- Lies between a motor's power socket and the cast pedestal that it stands on, and keeps out dust and water jets.
- Number needed: 10,000 a year.
- Datum: the socket's centre.
- Socket: flange 38 square, with a tail 28 in diameter going down through the middle.
- Pedestal: top 43 square, with a round opening of 29.4.
- Four bare seats, 5.6 across and 0.8 high, stand on the pedestal at ±14.7 both ways. The socket's screws pass through them, and the flange must rest on them metal to metal, for earthing.
- Oil mist; warm.

The seats hold the flange 0.8 above the pedestal. A gasket of 1.0 mm NBR is therefore squeezed by a fifth, and the screws clamp metal. It is cut from sheet on a steel-rule die.

The four holes are 6.0 for seats of 5.6: 0.2 all round, so that no rubber is trapped on a seat and the earth contact stays sound. The middle hole is 29, which passes the 28 tail.

The outline is 41.6 square, leaving a web of 3.1 outside each hole that survives cutting and handling, and it stays on the 43 top. Not all of that web seals: the flange ends at 19 from the centre and the hole at 17.7, so only 1.3 mm is pressed there. That is the place to watch in the water test.

The part in CadQuery (millimetres):

```python
"""Power socket gasket."""

import cadquery as cq

GASKET_T = 1.0
SOCKET_R = 3
SOCKET_HOLES = 29.4
SOCKET_WELL = 29
SEAT_D = 5.6


def corners(x, y):
    return [(x, y), (-x, y), (-x, -y), (x, -y)]


SOCKET_SCREWS = corners(SOCKET_HOLES / 2, SOCKET_HOLES / 2)
GASKET_WEB = 3.1
POWER_GASKET_HOLE = SEAT_D + 0.4


def socket_gasket(hole, thickness):
    side = SOCKET_HOLES + hole + 2 * GASKET_WEB
    return (
        cq.Workplane("XY")
        .rect(side, side)
        .extrude(thickness)
        .edges("|Z")
        .fillet(SOCKET_R)
        .faces(">Z")
        .workplane(origin=(0, 0, 0))
        .hole(SOCKET_WELL)
        .pushPoints(SOCKET_SCREWS)
        .hole(hole)
    )


result = socket_gasket(POWER_GASKET_HOLE, GASKET_T)
```
